- Closes the front end of a mobile robot's chassis channel, keeps its walls square, and carries a pocket of sockets and switches.
- Datum: robot's centreline and the ground. The mild steel channel is 263.9 mm wide inside; its floor is at 49.0, with 4 mm inner bend radii. From 202.6 upward its walls curve outward. A deck lies at 209.6.
- The pocket sits against the front face: 100 × 90 mm outside with 2.5 mm walls, centred at x = −44.5, height 130.5. Its two ears, 3 mm thick with 4.5 mm holes, are at x = −102.5 and 13.5, same height. Sockets stick out behind it, within 80 × 75 mm round the same centre.
- A speaker's cable passes at x = 72.5, height 127.5.
- Load: plugs pushed in by hand, about 50 N.
- Cold store, 2 to 8 °C, with condensation.
- 120 a year.

The plate has to stiffen an open channel and give the pocket something to screw to. Mild steel S235 welds to the channel and can be coated with it. Laser cutting makes the outline and every opening in one go.

I choose 4.76 mm so that the ears' M4 screws go straight into the plate: that is nearly seven turns of thread, where 3 mm sheet would give four.

The outline fills the channel's inside width. Its lower corners are cut off by 6 mm to clear the 4 mm bends. The top edge stops at 202.65, where the channel's walls begin to curve away, so the sides meet flat wall over their full height for welding.

The window is 87 × 77 mm. Sockets and their cables pass through, while the pocket's 100 × 90 rim still lands on metal all round. A 30 mm hole lets the speaker's cable through.

The part in build123d (millimetres):

```python
"""Front bulkhead. Carries the port pocket; its own y is the robot's z."""

from build123d import *

SHEET = 3.04
PLATE = 4.76
HEAVY = 6.35
BASE_Z = 216
UNDER = BASE_Z - HEAVY  # underside of the base's deck
TUB_X = 135
TUB_Z = 46
BAY_Z = TUB_Z + SHEET
PORT = (-44.5, 130.5, 95, 85)  # the pocket's middle, and its size inside its walls
PORT_EARS = [(PORT[0] - 58, PORT[1]), (PORT[0] + 58, PORT[1])]
SPEAKER = (72.5, 127.5)


def shaped(*points, plane=Plane.XY):
    """Flat outline through (x, y); a third number is that corner's radius."""
    with BuildSketch(plane) as flat:
        with BuildLine():
            Polyline(*[p[:2] for p in points], close=True)
        make_face()
        for p in points:
            if len(p) > 2 and p[2]:
                fillet(flat.vertices().sort_by_distance((p[0], p[1], 0))[0], p[2])
    return flat.sketch


def discs(d, spots, plane=Plane.XY):
    """Circles of one diameter."""
    with BuildSketch(plane) as flat:
        with Locations(*spots):
            Circle(d / 2)
    return flat.sketch


def windows(w, h, r, spots, plane=Plane.XY):
    """Rectangles of one size with round corners."""
    with BuildSketch(plane) as flat:
        with Locations(*spots):
            RectangleRounded(w, h, r) if r else Rectangle(w, h)
    return flat.sketch


def bulkhead_outline():
    x = TUB_X - SHEET
    return shaped((-x, BAY_Z + 6), (6 - x, BAY_Z), (x - 6, BAY_Z), (x, BAY_Z + 6), (x, UNDER - 7), (-x, UNDER - 7))


with BuildPart() as plate:
    extrude(bulkhead_outline(), PLATE)
    extrude(windows(PORT[2] - 8, PORT[3] - 8, 6, [PORT[:2]]), PLATE, mode=Mode.SUBTRACT)
    extrude(discs(30, [SPEAKER]), PLATE, mode=Mode.SUBTRACT)
    extrude(discs(4, PORT_EARS), PLATE, mode=Mode.SUBTRACT)

result = plate.part
```
